One end of a rover's rocking axle shaft hangs from the body by this part. Taking the shaft's axis and the part's face toward the axle as datums, the body's flat underside lies 56 mm above the axis, with M8 threads 54 mm either side of it and 18.5 mm behind that face, and the body ends 28 mm behind the face; the part holds a bush of 19 mm outside diameter and 12 mm length with a 2.5 mm thick ring seal behind it and a 24 mm flange, ringed by another seal, on the face toward the axle, and a 25 mm thrust washer runs on the part's rear face. The bush brings up to 1.5 kN vertically, and 0.7 kN comes along the shaft either way, rearward through the bush's flange and forward through the washer, in abrasive dust, and the yearly need is four.

The load has to spread from a small bore to two screws 108 mm apart, so a triangle under a foot is the natural form. I mill it from solid 6061 aluminium, since four a year pay for no casting.

The plate is 15 mm thick: 12 mm for the bush and 3 mm for the seal behind it, in one 19 mm bore. Round the bore the tip has a 14 mm radius, which gives the 25 mm washer a full face.

The foot measures 130 x 26 x 10 mm, with two 9 mm holes. An 8 mm deep pocket lightens the plate and leaves a 7 mm web inside a 4 mm rim. The push along the shaft bends it most at the pocket's top: 0.7 kN x 44 mm = 31 N m, or about 50 MPa.

The part in CadQuery (millimetres):

```python
"""Outer bracket."""

import math
import cadquery as cq

PIVOT_Z = 280
CLEAR = {3: 3.4, 4: 4.5, 5: 5.5, 6: 6.6, 8: 9, 10: 11}
LEAD_IN = 0.5
BODY_Z = 336
BRACKET_T, BRACKET_TOP, FOOT_W, FOOT_D, FOOT_T, FOOT_SCREW_X = 15, 88, 130, 26, 10, 54
FOOT_SCREW_Y = 18.5
OUTER_TIP = 14
POCKET_RIM = 4
POCKET_DEPTH = 8
JOURNAL_D = 15
BUSH_WALL = 2
SIDES = (-1, 1)

tip = OUTER_TIP
bore = JOURNAL_D + 2 * BUSH_WALL
low = OUTER_TIP + POCKET_RIM

drop = BODY_Z - PIVOT_Z
reach = cq.Vector(BRACKET_TOP / 2, drop - FOOT_T)
lean = math.atan2(reach.x, reach.y) - math.asin(tip / reach.Length)
touch = cq.Vector(tip * math.cos(lean), -tip * math.sin(lean))
flank = lambda z: touch.x + (z - touch.y) * math.tan(lean) - POCKET_RIM / math.cos(lean)
high = drop - FOOT_T - 2

web = (
    cq.Workplane("XZ")
    .moveTo(touch.x, touch.y)
    .lineTo(reach.x, reach.y)
    .lineTo(-reach.x, reach.y)
    .lineTo(-touch.x, touch.y)
    .threePointArc((0, -tip), (touch.x, touch.y))
    .close()
    .extrude(-BRACKET_T)
)
foot = (
    cq.Workplane("XY", origin=(0, 0, drop - FOOT_T))
    .box(FOOT_W, FOOT_D, FOOT_T, centered=(True, False, False))
)
p = (
    web.union(foot)
    .edges("|Y")
    .filter(lambda e: abs(abs(e.Center().x) - reach.x) < 0.01)
    .fillet(3.5)
)

outline = [(flank(low), low), (flank(high), high), (-flank(high), high), (-flank(low), low)]
pocket = cq.Sketch().polygon(outline + outline[:1]).vertices().fillet(3.5)
p = p.cut(
    cq.Workplane("XZ", origin=(0, BRACKET_T, 0)).placeSketch(pocket).extrude(POCKET_DEPTH)
)

# Bores that fit, with a lead-in.
p = (
    p.faces("<Y")
    .workplane(origin=(0, 0, 0))
    .hole(bore)
    .edges("%CIRCLE")
    .filter(lambda e: abs(e.radius() - bore / 2) < 0.01)
    .chamfer(LEAD_IN)
)

result = (
    p.faces(">Z")
    .workplane(origin=(0, 0, drop))
    .pushPoints([(s * FOOT_SCREW_X, FOOT_SCREW_Y) for s in SIDES])
    .hole(CLEAR[8], FOOT_T)
)
```
